This lug sits on the lever that swings a pallet truck's load roller down. Together with a cheek on the other side of the push rod's eye, it holds the eye's pin.

- Datum: the lever's pivot axis, seen from the side with the forks 35 mm up; y to the rear, z up.
- Lever tube: 32 mm outside, centred on the datum; the lug is fixed to it.
- Eye's pin: 16 mm, parallel to the pivot, at y = 3.1, z = 35.9; it must stay put in the lug.
- The lever swings 14° back and 37° on from this position.
- The pallet lies 52 mm above the pivot at all times.
- Load: about 17 kN from the rod, half of its 34 kN.
- Dust and wash water reach it.
- Two on each truck, 800 a year.

Height is what limits this lug. Its pin swings over the top of the pivot, 36 mm up, and the pallet is at 52. An eye of 15 mm radius reaches 51, which just passes.

That leaves 7 mm of steel round the 16 mm hole, so I put the strength into the thickness: 15 mm S355 plate. The pin bears with 17,000 / (16 × 15) = 71 MPa. At the top of the tube the lug is 39 mm wide and bends at 17 kN × 19.9 mm / 3,800 mm³ = 89 MPa.

The lower end is a closed ring of 22.5 mm radius round the tube, so it can be welded all the way round. A 4 mm cross hole through the eye takes a spring pin, which stops the pin from turning and sliding. The blank is laser cut and tumbled, and the pin's hole is reamed in line with the cheek once the lever is welded.

The model, in build123d:

```python
"""Crank lug."""

import math
from functools import cache
from build123d import *

def sin(a): return math.sin(math.radians(a))


def cos(a): return math.cos(math.radians(a))


def tan(a): return math.tan(math.radians(a))


def polar(r, a): return r * cos(a), r * sin(a)


LUG_R = 16
ROD_PIN_D = 16
LEVER_D = 32
CRANK_PIN = polar(36, 85)  # from the roller lever's pivot
CRANK_T = 15


def edges_through(points, closed):
    """Lines through (x, y) or (x, y, size): a positive size rounds that corner, a negative one chamfers it."""
    spots, ends = [Vector(p[0], p[1]) for p in points], []
    for k, (point, here) in enumerate(zip(points, spots)):
        size = point[2] if len(point) > 2 else 0
        if not size:
            ends.append((here, None, here))
            continue
        back, on = (spots[k - 1] - here).normalized(), (spots[(k + 1) % len(spots)] - here).normalized()
        half = back.get_angle(on) / 2
        reach = size / tan(half) if size > 0 else -size
        ends.append((here + back * reach, here + (back + on).normalized() * (size / sin(half) - size) if size > 0 else None, here + on * reach))
    edges = []
    for k, (first, crown, last) in enumerate(ends):
        if first != last:
            edges.append(Edge.make_line(first, last) if crown is None else Edge.make_three_point_arc(first, crown, last))
        if (closed or k < len(ends) - 1) and (ends[(k + 1) % len(ends)][0] - last).length > 1e-6:
            edges.append(Edge.make_line(last, ends[(k + 1) % len(ends)][0]))
    return edges


def outline(points, plane=Plane.XY):
    """The face inside those points, looking along the plane's normal."""
    if sum(a[0] * b[1] - a[1] * b[0] for a, b in zip(points, [*points[1:], points[0]])) < 0:
        points = points[::-1]
    return plane * Face(Wire(edges_through(points, True)))


def half(*points):
    """The half section (radius, height) of a round piece."""
    return outline(points, Plane.XZ)


def wrapped(*circles):
    """Corner points of the outline round circles (x, y, radius), counter-clockwise."""
    points = []
    for before, (x, y, r), after in zip([circles[-1], *circles], circles, [*circles[1:], circles[0]]):
        a, b = (math.degrees(math.atan2(q[1] - p[1], q[0] - p[0]) - math.acos((p[2] - q[2]) / math.dist(p[:2], q[:2]))) for p, q in ((before, (x, y, r)), ((x, y, r), after)))
        sweep = (b - a) % 360
        points += [(x + u, y + v, r) for u, v in (polar(r / cos(sweep / 4), a + sweep * f) for f in (0.25, 0.75))]
    return points


def drill(at, along, d, depth, point=True):
    """The room that a drill of 118 degrees leaves; without its point, that of a flat drill or a mill."""
    return Plane(at, z_dir=along) * Solid.revolve(half((0, 0), (d / 2, 0), (d / 2, depth), (0, depth + point * d / 2 / tan(59))), 360, Axis.Z)


def cut(*tools):
    add(list(tools), mode=Mode.SUBTRACT)


def holes_across(d, *spots):
    """Holes along x through (y, z)."""
    cut(*[drill((-300, y, z), (1, 0, 0), d, 600) for y, z in spots])


def hole_along(d, x, z):
    """A hole along y."""
    cut(drill((x, -300, z), (0, 1, 0), d, 600))


@cache
def make_crank_lug():
    with BuildPart() as lug:
        extrude(outline(wrapped((0, 0, LEVER_D / 2 + 6.5), (*CRANK_PIN, LUG_R - 1)), Plane.YZ), CRANK_T / 2, both=True)
        holes_across(LEVER_D + 0.3, (0, 0))
        holes_across(ROD_PIN_D, CRANK_PIN)
        hole_along(4, 0, CRANK_PIN[1])
    return lug.part


result = make_crank_lug()
```
